The rotor shaft of a 400 W servo motor, 20,000 a year. Distances run rearward from the mounting face.

- Coupling: 19 h6 from -35 mm; keyway 6 wide, 3.5 deep, 25 long, open at the tip; M5 thread in the end.
- Lip seal for 20 mm, from -2 to 3 mm, in dusty surroundings.
- Front bearing 20 x 42 x 12 mm, from 6 to 18 mm, fixed both ways and fitted from the front.
- Rotor core and two end rings, bore 22 mm, from 29.5 to 63.5 mm, pressed on from behind; they reach 110 C.
- Rear bearing 15 x 32 x 9 mm, from 76.5 to 85.5 mm, pushed forward with 110 N.
- Encoder hub: 1:10 taper, 9 mm at its mouth at 90.5 mm, 9 mm long, drawn on by an M4 bolt.
- Loads: 3.8 N m, 335 N radial at -22.5 mm, 167.5 N axial either way, 3000 rpm.

Every diameter steps down from a 25 mm collar, so the front bearing goes on from one end and the core from the other. The shaft is turned from 42CrMo4 and ground between centres, which the two threaded ends carry.

- Bending peaks at the front bearing: 335 x 34.5 / 785 = 15 MPa. Stiffness and standard bores set the sizes, not strength.
- The collar stops the front bearing from behind, and a circlip in a 1.3 mm groove stops it in front.
- The seal runs on a 19.9 mm land, just under the 20.01 mm bearing seat, so the bearing passes without scratching it. Land and seat are induction hardened against wear.
- The core seat is 22.05 mm, tight enough for brass end rings to keep their grip when hot.
- The keyway ends 8 mm ahead of the seal.

The model, in build123d:

```python
"""Shaft."""

import math
from build123d import *

pilot_h = 3
boss_h = 2
flange_t = 12
housing_l = 70
shield_t = 8
shield_z = flange_t + housing_l
cover_z = shield_z + shield_t
lead_in = 0.5
pitches = {2: 0.4, 2.5: 0.45, 3: 0.5, 4: 0.7, 5: 0.8}
shaft_d, shaft_l = 18.99, 35
key_w = 6
key_depth = 3.5
key_l = 25
end_thread, end_sink = 5, 6.5
end_thread_l, end_drill_l = 12.5, 16
front_bearing, rear_bearing = (20, 42, 12, 27, 6.35), (15, 32, 9, 20.4, 4.76)
(front_id, front_od, front_w), (rear_id, rear_od, rear_w) = front_bearing[:3], rear_bearing[:3]
front_z, rear_z = 6, 76.5
seal_w = 5
seal_land_d = 19.9  # within the 20 h11 of DIN 3760, and under the bearing's seat, so that the bearing passes without touching it
seat_grip = 0.01
circlip_groove_d = 19
circlip_groove_w = 1.3
seal_z = seal_w - boss_h
sheet_t = 0.5
sheets = 60
stack_z = 31.5
stack_l = sheets * sheet_t
core_bore = 22
core_grip = 0.05
ring_t = 2
collar_d, neck_d, waist_d = 25, 19, 14  # shaft steps
collar_z = stack_z - ring_t
core_end_z = stack_z + stack_l + ring_t + 4
taper_d, taper_l, taper_ratio, taper_run_out = 9, 9, 10, 1.5
bolt_thread_l = 10
bolt_drill_l = 13
bolt_sink = 5
hub_z = cover_z + 0.5
stub_z = hub_z + taper_l


def lean(height, angle):
    return height * math.tan(math.radians(angle))


def taper_r(z):
    return (taper_d - (z - hub_z) / taper_ratio) / 2


def half_section(*points):
    """A profile of (radius, z) corners, to revolve about Z. A third number rounds that corner."""
    with BuildSketch(Plane.XZ) as sketch:
        with BuildLine():
            Polyline([p[:2] for p in points], close=True)
        make_face()
        for r, z, radius in (p for p in points if len(p) == 3):
            fillet(sketch.vertices().sort_by_distance((r, z, 0))[0], radius)
    return sketch.sketch


def band(d0, d1, z0, z1):
    """The section of a plain ring."""
    return half_section((d0 / 2, z0), (d1 / 2, z0), (d1 / 2, z1), (d0 / 2, z1))


def tapped_hole(d, thread_l, drill_l, sink=0):
    """A blind tapped hole from z = 0 downward, with the point of a 140 degree drill; sink is the mouth of a 60 degree centre."""
    core = (d - pitches[d]) / 2
    mouth = [(sink / 2, 0), (d / 2, lean((d - sink) / 2, 60))] if sink else [(d / 2, 0)]
    with BuildPart() as hole:
        revolve(half_section((0, 0), *mouth, (d / 2, -thread_l), (core, -thread_l), (core, -drill_l), (0, -drill_l - lean(core, 20))), Axis.Z)
    return hole.part


def shaft_front_steps():
    """(radius, z) from the output end to the collar."""
    end, land, seat, collar = shaft_d / 2, seal_land_d / 2, (front_id + seat_grip) / 2, collar_d / 2
    return [(end - lead_in, -shaft_l), (end, lead_in - shaft_l), (end, -pilot_h - 1), (land, -pilot_h), (land, seal_z - 0.2), (seat, seal_z + 0.2),
            (seat, front_z + front_w), (collar, front_z + front_w), (collar, collar_z)]


def shaft_rear_steps():
    """(radius, z) from the encoder's taper to the collar."""
    waist, seat, neck, core = waist_d / 2, (rear_id + seat_grip) / 2, neck_d / 2, (core_bore + core_grip) / 2
    nose, shoulder = stub_z - lead_in, hub_z - taper_run_out
    return [(taper_r(nose) - lead_in, stub_z), (taper_r(nose), nose), (taper_r(shoulder), shoulder), (waist, shoulder), (waist, rear_z + rear_w + 1), (seat, rear_z + rear_w),
            (seat, rear_z), (neck, rear_z), (neck, core_end_z), (core - 0.4, core_end_z), (core, core_end_z - 1), (core, collar_z)]


with BuildPart() as part:
    revolve(half_section((0, -shaft_l), *shaft_front_steps(), *reversed(shaft_rear_steps()), (0, stub_z)), Axis.Z)
    revolve(band(circlip_groove_d, collar_d, front_z - circlip_groove_w, front_z), Axis.Z, mode=Mode.SUBTRACT)
    # Keyway, open at the tip
    with BuildSketch(Plane.XZ.offset(key_depth - shaft_d / 2)):
        with Locations((0, -shaft_l)):
            SlotOverall(2 * key_l, key_w, rotation=90)
    extrude(amount=-key_depth, mode=Mode.SUBTRACT)
    front, rear = tapped_hole(end_thread, end_thread_l, end_drill_l, end_sink), tapped_hole(4, bolt_thread_l, bolt_drill_l, bolt_sink)
    with Locations(Location((0, 0, -shaft_l), (180, 0, 0))):
        add(front, mode=Mode.SUBTRACT)
    with Locations((0, 0, stub_z)):
        add(rear, mode=Mode.SUBTRACT)

result = part.part
```
